- Rear left frame corner of a folding spray drone. It joins two frame tubes, a folding arm and a landing leg.
- Datum: where the tube and arm axes cross. x outboard, y forward, z to the ground.
- Side beam along +y: 30 × 50 mm, end at y = 45, mouth 23.2 × 43.2 (R6.5), 56 deep. Vertical 5.5 holes at y = 58 and 90.
- Cross member along −x: 40 × 50 mm, end at x = −30, mouth 33.2 × 43.2 (R6.5), 41 deep. Holes at x = −42 and −60.
- Arm axis 41.5° rearward of x, joint face 90 mm out. Hinge pin 10 mm, 40 mm forward of the arm axis; pin and face lean 11°, ground end outward. Arm tongue 24 mm over its bushes.
- Latch lever 14 mm thick on an 8 mm pin, 41 mm on the other side, 9 mm behind the face; M8 locking plunger beneath the lever, 25 mm behind the face and 46 mm to that side.
- Leg socket 32 mm, M8, underneath at x = −9.
- Two 6 mm wires and a 4 mm lead from the cross member, and an 8 mm hose from the side beam, pass into the arm and bend as it folds 139°. Three more 6 mm leads run from the cross member into the side beam.
- Lift 335 N, 711 mm out. 500 a year.

Three tubes' worth of load and all the wiring meet here, so I mill one hollow block from 6061-T6 plate, 56 mm thick, and anodise it. The leaning joint end is cut on an angle plate.

Spigots 55 and 40 mm long fill the tube mouths with 0.1 mm of play and take M5 threads. At the beam's first screw the lift gives 335 N × 0.529 m = 177 N·m. Even if the spigot carried this alone, that is about 37 MPa.

The fork is 48 mm high with a 24.2 mm gap, leaving prongs of 11.9 mm. The latch ears are 7.6 mm each, 14.4 mm apart; the lower one is tapped for the plunger.

Cable ways of 25, 24 and 19 mm meet inside. A 28 mm well from above opens their meeting, so the edges can be broken and the leads fed through; a step 30 mm wide and 6 mm deep takes its plug. The arm end flares in a bell mouth of 20 mm radius, so folding doesn't bend the leads over an edge.

The part in FreeCAD (millimetres):

```python
"""Rear left root."""

import FreeCAD as App
import Part
from FreeCAD import Vector
from math import cos, radians, sin, tan

CORNER_X = 152
FRAME_H = 50
BEAM_W, CROSS_W = 30, 40
BEAM_START, CROSS_START = 45, 30  # from a corner to the tubes' ends
BEAM_SPIGOT, CROSS_SPIGOT, SPIGOT_PLAY, SPIGOT_LEAD = 55, 40, 0.1, 0.8
SEAT_WALL, SEAT_R = 3.4, 6.5  # the tubes' ends are milled out for the spigots
WELL_AT, WELL_D, WELL_FLOOR, WELL_PLUG_D, WELL_PLUG_H = (-2, 6), 28, 11, 30, 6  # opens the corner where the cable ways meet
BEAM_SCREWS, CROSS_SCREWS = (58, 90), (42, 60)  # from a corner
BEAM_BORE = 19
CROSS_BORE = 24
CROSS_BORE_PAST = 4
CABLE_BORE = 25
MOUTH_R, MOUTH_TURN, MOUTH_RUNOUT = 20, 65, 8  # bell mouths that the loom bends over when an arm is folded
ARM_ANGLE = 41.5  # from the cross axis
JOINT_X = 90  # from a corner to the joint face
HINGE_LEAN = 11  # rear arms fold downward and under the front arms
ROOT_W, ROOT_HEAD, RING_D = 56, 39, 60
PIN_Y, PIN_D, KNUCKLE_R = 40, 10, 10
FORK_H, TONGUE_H = 48, 22
BUSH_FLANGE = 1
FORK_GAP = TONGUE_H + 2 * BUSH_FLANGE + 0.2
LATCH_Y = -41
LATCH_PIVOT_X = -9
LATCH_PIN_D = 8
LATCH_EAR_Y = -53
LATCH_EAR_H = 29.6
LATCH_GAP = 14.4
SAFETY_AT = (-25, -46)
SAFETY_THREAD = 8
LEG_X = 143
SOCKET_D = 32
SOCKET_PILOT = 2
X, Y, Z = Vector(1, 0, 0), Vector(0, 1, 0), Vector(0, 0, 1)
JOINT = App.Placement(Vector(), App.Rotation(Z, -ARM_ANGLE)) * App.Placement(Vector(JOINT_X, 0, 0), App.Rotation())
HINGE = JOINT * App.Placement(Vector(), App.Rotation(Y, HINGE_LEAN))


def rod(at, direction, d, length):
    """A cylinder from a point along a direction."""
    return Part.makeCylinder(d / 2, length, at, direction)


def through(x, y, d):
    """A rod along z, longer than the part is high."""
    return rod(Vector(x, y, -2 * ROOT_W), Z, d, 4 * ROOT_W)


def outline(*corners):
    """A flat face through (x, y) or (x, y, radius) corners."""
    points = [Vector(c[0], c[1], 0) for c in corners]
    turns = []
    for i, corner in enumerate(corners):
        at = points[i]
        if len(corner) == 2:
            turns.append([at])
            continue
        radius = corner[2]
        before = (points[i - 1] - at).normalize()
        after = (points[(i + 1) % len(points)] - at).normalize()
        angle = before.getAngle(after) / 2
        reach = radius / tan(angle)
        middle = at + (before + after).normalize() * (radius / sin(angle) - radius)
        turns.append([at + before * reach, middle, at + after * reach])
    edges = []
    for turn, following in zip(turns, turns[1:] + turns[:1]):
        if len(turn) == 3:
            edges.append(Part.Arc(*turn).toShape())
        if (following[0] - turn[-1]).Length > 1e-6:
            edges.append(Part.LineSegment(turn[-1], following[0]).toShape())
    return Part.Face(Part.Wire(edges))


def slab(face, half):
    """A flat face extruded both ways."""
    return face.translated(Vector(0, 0, -half)).extrude(Vector(0, 0, 2 * half))


def rounded_bar(length, width, height, radius):
    """A bar from the origin along x, with its long edges rounded."""
    bar = Part.makeBox(length, width, height, Vector(0, -width / 2, -height / 2))
    return bar.makeFillet(radius, [e for e in bar.Edges if abs(e.CenterOfMass.x - length / 2) < 0.01])


def spigot(width, length):
    bar = rounded_bar(length, width - 2 * SEAT_WALL - SPIGOT_PLAY, FRAME_H - 2 * SEAT_WALL - SPIGOT_PLAY, SEAT_R)
    return bar.makeChamfer(SPIGOT_LEAD, [e for e in bar.Edges if abs(e.CenterOfMass.x - length) < 0.01])


SPIGOT_HOLES = [(0, y) for y in BEAM_SCREWS] + [(-x, 0) for x in CROSS_SCREWS]


def root_holes():
    """The three cable ways, and the well over their meeting, through which the edges are broken and the leads are fed."""
    top = Vector(*WELL_AT, -ROOT_W / 2)
    return [rod(JOINT.multVec(Vector(3, 0, 0)), JOINT.Rotation.multVec(-X), CABLE_BORE, JOINT_X + 5),
            rod(Vector(-CROSS_START - CROSS_SPIGOT, 0, 0), X, CROSS_BORE, CROSS_START + CROSS_SPIGOT + CROSS_BORE_PAST),
            rod(Vector(0, BEAM_START + BEAM_SPIGOT, 0), -Y, BEAM_BORE, BEAM_START + BEAM_SPIGOT),
            rod(top, Z, WELL_D, ROOT_W / 2 + WELL_FLOOR), rod(top, Z, WELL_PLUG_D, WELL_PLUG_H)]


MOUTH_DEPTH = MOUTH_R * sin(radians(MOUTH_TURN))


def mouth_point(turn, off=0):
    """A point on the bell mouth, or so far off it; turn 0 is the throat."""
    radius = CABLE_BORE / 2 + 0.1 + MOUTH_R - (MOUTH_R + off) * cos(radians(turn))
    depth = MOUTH_DEPTH - (MOUTH_R + off) * sin(radians(turn))
    return Vector(-depth, 0, radius)


def cable_mouth():
    lip, throat, centre = mouth_point(MOUTH_TURN), mouth_point(0), mouth_point(0, MOUTH_RUNOUT)
    floor = centre - X * MOUTH_RUNOUT
    runout = centre + Vector(-1, 0, 1).normalize() * MOUTH_RUNOUT
    edges = [Part.Arc(lip, mouth_point(MOUTH_TURN / 2), throat).toShape(),
             Part.Arc(throat, runout, floor).toShape()]
    edges += Part.makePolygon([floor, Vector(floor.x, 0, 0), Vector(0, 0, 0), lip]).Edges
    return Part.Face(Part.Wire(edges)).revolve(Vector(0, 0, 0), X, 360)


def safety_hole():
    """In the lower ear."""
    return rod(HINGE.multVec(Vector(*SAFETY_AT, LATCH_EAR_H / 2)), HINGE.Rotation.multVec(-Z),
               SAFETY_THREAD, (LATCH_EAR_H - LATCH_GAP) / 2)


def root_head():
    """The fork for the hinge and the ears for the latch, about the middle of the joint face."""
    half, tip = ROOT_W / 2, PIN_Y + KNUCKLE_R
    head = slab(outline((-ROOT_HEAD, -half), (-32, -half, 6.5), (-32, LATCH_EAR_Y, 6), (0, LATCH_EAR_Y, 4),
                        (0, PIN_Y - KNUCKLE_R), (KNUCKLE_R, PIN_Y - KNUCKLE_R, KNUCKLE_R), (KNUCKLE_R, tip, KNUCKLE_R),
                        (-14, tip, 8), (-26, half, 7), (-ROOT_HEAD, half)), RING_D)

    # the head's shape as seen along the arm
    start, length = -ROOT_HEAD - 1, 2 * (ROOT_HEAD + 1)
    ring = rod(Vector(start, 0, 0), X, RING_D, length)
    fork = Part.makeBox(length, tip + 1, FORK_H, Vector(start, 0, -FORK_H / 2))
    ears = Part.makeBox(length, 1 - LATCH_EAR_Y, LATCH_EAR_H, Vector(start, LATCH_EAR_Y - 1, -LATCH_EAR_H / 2))
    end = ring.fuse(fork).fuse(ears).removeSplitter()
    necks = [e for e in end.Edges if isinstance(e.Curve, Part.Line)
             and abs(e.CenterOfMass.y) < half and abs(e.CenterOfMass.z) < RING_D / 2 - 1]
    head = head.common(end.makeFillet(5.5, necks))

    fork_slot = rounded_bar(length, tip, FORK_GAP, 5.1).translated(Vector(start, half - 2 + tip / 2, 0))
    latch_slot = rounded_bar(length, tip, LATCH_GAP, 5.1).translated(Vector(start, 1.5 - half - tip / 2, 0))
    for tool in (fork_slot, latch_slot, through(0, PIN_Y, PIN_D), through(LATCH_PIVOT_X, LATCH_Y, LATCH_PIN_D), cable_mouth()):
        head = head.cut(tool)
    return head.removeSplitter()


def hinge_root():
    half = ROOT_W / 2
    slope, across = tan(radians(ARM_ANGLE)), half / cos(radians(ARM_ANGLE))
    low, high = JOINT.multVec(Vector(0, -half, 0)), JOINT.multVec(Vector(0, half, 0))
    root = slab(outline((-CROSS_START, -CROSS_W / 2), ((CROSS_W / 2 - across) / slope, -CROSS_W / 2, 9),
                        (low.x, low.y), (high.x, high.y),
                        (BEAM_W / 2, across - slope * BEAM_W / 2, 9), (BEAM_W / 2, BEAM_START), (-BEAM_W / 2, BEAM_START),
                        (-BEAM_W / 2, CROSS_W / 2, 9), (-CROSS_START, CROSS_W / 2)), half)
    beyond = Part.makeBox(200, 400, 400, Vector(-ROOT_HEAD, -200, -200))
    root = root.cut(beyond.transformed(HINGE.toMatrix()))
    root = root.fuse(root_head().transformed(HINGE.toMatrix()))
    root = root.common(Part.makeBox(400, 400, ROOT_W, Vector(-200, -200, -half))).removeSplitter()

    for at, turn, width, length in ((Vector(0, BEAM_START, 0), 90, BEAM_W, BEAM_SPIGOT),
                                    (Vector(-CROSS_START, 0, 0), 180, CROSS_W, CROSS_SPIGOT)):
        place = App.Placement(at, App.Rotation(Z, turn))
        root = root.fuse(spigot(width, length).transformed(place.toMatrix()))
    root = root.removeSplitter()

    tools = [rod(Vector(LEG_X - CORNER_X, 0, half), -Z, SOCKET_D, SOCKET_PILOT),  # seat of the leg socket
             through(LEG_X - CORNER_X, 0, 8)]
    tools += [through(x, y, 5) for x, y in SPIGOT_HOLES]
    for tool in [*tools, *root_holes(), safety_hole()]:
        root = root.cut(tool)
    return root.removeSplitter()


result = hinge_root()
Part.show(result)
```
